At each end of the lift's stroke an inductive switch on the carriage has to see steel. Please design the target it sees.

Datum: the column's front face, and the point on the switch's line of travel where it must trip. The switch is 12 mm across and senses up to 4 mm. Its face travels 14 mm in front of the column. Past the trip point the carriage can run on 12 mm, and the switch must stay tripped.

Two M5 threads in the column, on the switch's line, lie 51 and 67 mm beyond the trip point. The trip point must be adjustable by 6 mm both ways. To one side the rack's seat ends 27 mm from the line, and to the other a rail's seat starts at 13 mm. Parts of the carriage pass 19.5 mm in front of the column. We need 120 a year.

A plain steel block does this, so it is sawn from 16 × 12 mm flat bar in S235, 80 mm long, then slotted and painted.

The 12 mm thickness leaves a 2 mm gap to the switch, half its range. An M5 cap head on top reaches 17 mm from the column, 2.5 mm under the passing carriage. The 16 mm width covers the 12 mm switch and stays 5 mm off the rail's seat.

One end is the switching edge. Behind it lie 42 mm of solid steel, so the switch still sees metal after the 12 mm overrun, well before the slot. The slot is 34 × 5.5 mm. Two M5 screws 16 mm apart take up 21 mm of it, which leaves 6.5 mm of adjustment each way. One slot for both screws also keeps the block from turning.

The part in CadQuery (millimetres):

```python
"""Switch dog."""

import cadquery as cq

CLEARANCE = {3: 3.4, 4: 4.5, 5: 5.5, 6: 6.6, 8: 9, 10: 11, 12: 13.5, 16: 17}
WAY_T = 12
DOG_L = 80
DOG_W = 16
DOG_SLOT = 34
DOG_SLOT_AT = 59


def make_switch_dog():
    """Its switching edge lies on x = 0."""
    slot = (
        cq.Workplane("XY")
        .center(DOG_SLOT_AT, 0)
        .rect(DOG_SLOT, CLEARANCE[5])
        .extrude(WAY_T)
        .edges("|Z")
        .fillet(2.5)
    )
    return (
        cq.Workplane("XY")
        .box(DOG_L, DOG_W, WAY_T, centered=(False, True, False))
        .cut(slot)
    )


result = make_switch_dog()
```
